Needed 120 times a year, this is the middle body of a servo motor: it must grip the stator against 5 Nm of torque, also at 105 °C, and carry its heat outside. From the front shield's face, the stator stack (74.1 mm h7) lies between 26 and 86 mm, with winding heads 69 mm across and 11 mm long beyond each end, and the rear housing joins at 134 mm with a skirt of 73.6 mm reaching 30 mm inside; both neighbours are 82 mm square, centre on 74 mm with 4 mm spigots and use M3 screws at ± 21.5 by ± 37.5 mm. M6 mounting screws with 12 mm washers stand on a 95 mm circle in the corners, and a key must reach them from the rear.

The corners must stay open over the whole length for the M6 screws, and a constant section suggests an extrusion. 6063-T6 extrudes well and conducts heat. The profile is an 82 mm square with a 15 mm radius flute in each corner, which clears the washers by 0.6 mm and leaves about 4 mm of wall. It is sawn, faced, bored and tapped.

A shrink fit holds the stator and gives the heat a direct path. The seat is 73.96 mm H7, so the fit is 0.08 to 0.14 mm tight. At 105 °C the aluminium outgrows the steel by about 0.075 mm, so even the loosest pair just keeps its grip. At the tightest, the wall sees 69,000 × 0.14 / 74 = 130 MPa. Warmed to 150 °C, the bore grows 0.22 mm and the stator drops in.

It stops on a shoulder, where the bore narrows to 71 mm and still clears the winding. Behind the seat the bore opens to 74 mm.

CAD program (build123d, mm):

```python
"""Stator housing. z = 0 is the motor's mounting face, at the front of the 10 mm front shield; the brief measures from the shield's other face, where this housing starts, at z = 10."""

from build123d import *

SEAT_UNDER = 0.04
LEAD_IN = 0.5
PITCH = {2: 0.4, 2.5: 0.45, 3: 0.5, 4: 0.7, 5: 0.8, 6: 1.0}
FRAME = 82
FLUTE_AT = 39.5
FLUTE_R = 15
SHIELD_T = 10
HOUSING_TOP = 144
TIE_X = 21.5
TIE_Y = 37.5
GROOVE_X = 16.5
GROOVE_Y = 33.5
GROOVE_R = 6
TIES = [(i * TIE_X, j * TIE_Y) for i in (-1, 1) for j in (-1, 1)]
TIE_THREAD = 8
SOCKET_PAD_X = 44.5
STATOR_D = 74
STATOR_Z = 36
STACK_L = 60
EXTRUDED_BORE = 71
SHIELD_SPIGOT = 4
DOWN = (Align.CENTER, Align.CENTER, Align.MAX)


def stepped(start, steps, bore=False, edge=LEAD_IN):
    """The (r, z) line of a shaft or bore from steps of (diameter, where it ends), with every outer edge chamfered."""
    line, way = [], -1 if bore else 1
    for k, (d, end) in enumerate(steps):
        r = d / 2
        low, high = (edge if not 0 <= j < len(steps) else min(edge, way * (r - steps[j][0] / 2)) for j in (k - 1, k + 1))
        line += [(r - way * low, start), (r, start + low)] if low > 0 else [(r, start)]
        line += [(r, end - high), (r - way * high, end)] if high > 0 else [(r, end)]
        start = end
    return [p for p, q in zip(line, [None, *line]) if q is None or abs(p[0] - q[0]) + abs(p[1] - q[1]) > 1e-6]


def half_section(outside, inside=None):
    """The sketch that a turned piece is revolved from."""
    inside = inside or [(0, outside[0][1]), (0, outside[-1][1])]
    with BuildSketch(Plane.XZ) as section:
        Polygon(*outside, *inside[::-1], align=None)
    return section.sketch


def tap_drill_depth(size, thread):
    return thread + 3 * PITCH[size]


def tapped_holes(plane, points, size, thread):
    """Blind threads that go down from a plane, each with its tap drill's hole beyond."""
    with Locations(plane), Locations(*points):
        Cylinder(size / 2, thread, align=DOWN, mode=Mode.SUBTRACT)
        Cylinder((size - PITCH[size]) / 2, tap_drill_depth(size, thread), align=DOWN, mode=Mode.SUBTRACT)


def level(z, way=1):
    """The plane at height z, facing up or down; facing down, its y runs the other way."""
    return Plane((0, 0, z), x_dir=(1, 0, 0), z_dir=(0, 0, way))


def frame_outline(z=0, grooves=False, pad=False):
    """The square with fluted corners; the grooves and the pad are for other parts of the motor, and this housing has neither."""
    with BuildSketch(level(z)) as outline:
        Rectangle(FRAME, FRAME)
        with GridLocations(2 * FLUTE_AT, 2 * FLUTE_AT, 2, 2):
            Circle(FLUTE_R, mode=Mode.SUBTRACT)
        if grooves:
            with GridLocations(2 * (GROOVE_X + FLUTE_R), 2 * (GROOVE_Y + FLUTE_R), 2, 2):
                RectangleRounded(2 * FLUTE_R, 2 * FLUTE_R, GROOVE_R, mode=Mode.SUBTRACT)
        if pad:
            Rectangle(SOCKET_PAD_X, 2 * (FLUTE_AT - FLUTE_R), align=(Align.MIN, Align.CENTER))
            with Locations(*[(FLUTE_AT, j * FLUTE_AT) for j in (-1, 1)]):
                Rectangle(FLUTE_R, 2 * FLUTE_R, align=(Align.MIN, Align.CENTER), mode=Mode.SUBTRACT)
    return outline.sketch


STATOR_SEAT_R, STATOR_TOP, SEAT_RAMP = (STATOR_D - SEAT_UNDER) / 2, STATOR_Z + STACK_L, 2
HOUSING_BORE = [*stepped(SHIELD_T, [(STATOR_D, SHIELD_T + SHIELD_SPIGOT + 1), (EXTRUDED_BORE, STATOR_Z)], bore=True),
                (STATOR_SEAT_R, STATOR_Z), (STATOR_SEAT_R, STATOR_TOP), (STATOR_D / 2, STATOR_TOP + SEAT_RAMP),
                (STATOR_D / 2, HOUSING_TOP - LEAD_IN), (STATOR_D / 2 + LEAD_IN, HOUSING_TOP)]

with BuildPart() as housing:
    extrude(frame_outline(SHIELD_T), HOUSING_TOP - SHIELD_T)
    revolve(half_section(HOUSING_BORE), mode=Mode.SUBTRACT)
    tapped_holes(level(HOUSING_TOP), TIES, 3, TIE_THREAD)
    tapped_holes(level(SHIELD_T, -1), TIES, 3, TIE_THREAD)

result = housing.part
```
